Two tension springs in a breaker's mechanism each need a fixed end outside a steel side plate. One design must serve both.

The plate is 3.04 mm thick and has a 6 mm hole. Distances count outward from its outer face. Both springs pull square to the post, in a line 18 mm out. The heavier one has an outside diameter of 16 mm and 2 mm wire; its last coil comes within 3 mm of the post's axis, and it pulls with up to 135 N. The lighter has an outside diameter of 7 mm and 0.9 mm wire.

The hooks must neither wander along the post nor jump off when the breaker slams open. The post must never work loose. Indoor air, some grease. 20,000 a year.

The post is turned from mild steel, soft enough to be riveted. A 6 mm spigot fills the plate's hole and is spun over behind it to a head of 8.5 mm, so no thread can shake loose.

Outside the plate a 9.5 mm shoulder gives a broad seat. The heavy spring's last coil reaches 8 mm to each side of its line, and to within 3 mm of the axis. So the post is necked to 6 mm over 16.4 mm, centred 18 mm out, and the coil lies between shoulder and head without rubbing. In the middle of the neck a groove, 2.15 mm wide and 4 mm at its root, keeps either hook in line. A 2 mm head ends the post.

The pull bends the spigot with 135 × 18 = 2,430 N·mm. At 6 mm diameter that is 115 MPa, half of the steel's yield. Zinc protects it.

The part in FreeCAD (millimetres):

```python
"""Spring anchor. Post with a head, and a groove for a tension spring's hook; the origin is on its shoulder."""

import FreeCAD as App
import Part
from FreeCAD import Vector


def about(middle, width):
    return middle - width / 2, middle + width / 2


SHEET = 3.04
RUN = 0.1
PIN = 6
PIVOT_D = 9.5
HOOK_OUT = 18  # of the opening spring and the lever's spring, from the plates
ANCHOR_NECK = 16.4
ANCHOR_HEAD = 2
HOOK_GROOVE = (4, 2.15)
SET_HEAD = (8.5, 1.2)
RIVET_SPIGOT = (PIN - RUN, 5.65)
EDGE_BREAK = 0.3


def barrel(d, zs):
    """A length of one diameter on the z axis."""
    return Part.makeCylinder(d / 2, abs(zs[1] - zs[0]), Vector(0, 0, min(zs)))


def groove(part, d, root, zs):
    ring = barrel(d + 2, zs).cut(barrel(root, zs))
    return part.cut(ring)


def end_edges(part):
    heights = [e.CenterOfMass.z for e in part.Edges]
    ends = (min(heights), max(heights))
    return [e for e in part.Edges if min(abs(e.CenterOfMass.z - z) for z in ends) < 1e-4]


def riveted_end(is_set):
    """The spigot that goes through a side plate, before or after its head is spun over."""
    if is_set:
        spigot = barrel(PIN, (0, -SHEET))
        return spigot.fuse(barrel(SET_HEAD[0], (-SHEET, -SHEET - SET_HEAD[1])))
    return barrel(RIVET_SPIGOT[0], (0, -RIVET_SPIGOT[1]))


is_set = True

anchor = riveted_end(is_set)
anchor = anchor.fuse(barrel(PIVOT_D, (0, HOOK_OUT + ANCHOR_NECK / 2 + ANCHOR_HEAD))).removeSplitter()
anchor = anchor.makeChamfer(EDGE_BREAK, end_edges(anchor))
anchor = groove(anchor, PIVOT_D, PIN, about(HOOK_OUT, ANCHOR_NECK))
anchor = groove(anchor, PIN, HOOK_GROOVE[0], about(HOOK_OUT, HOOK_GROOVE[1]))

result = anchor.removeSplitter()
Part.show(result)
```
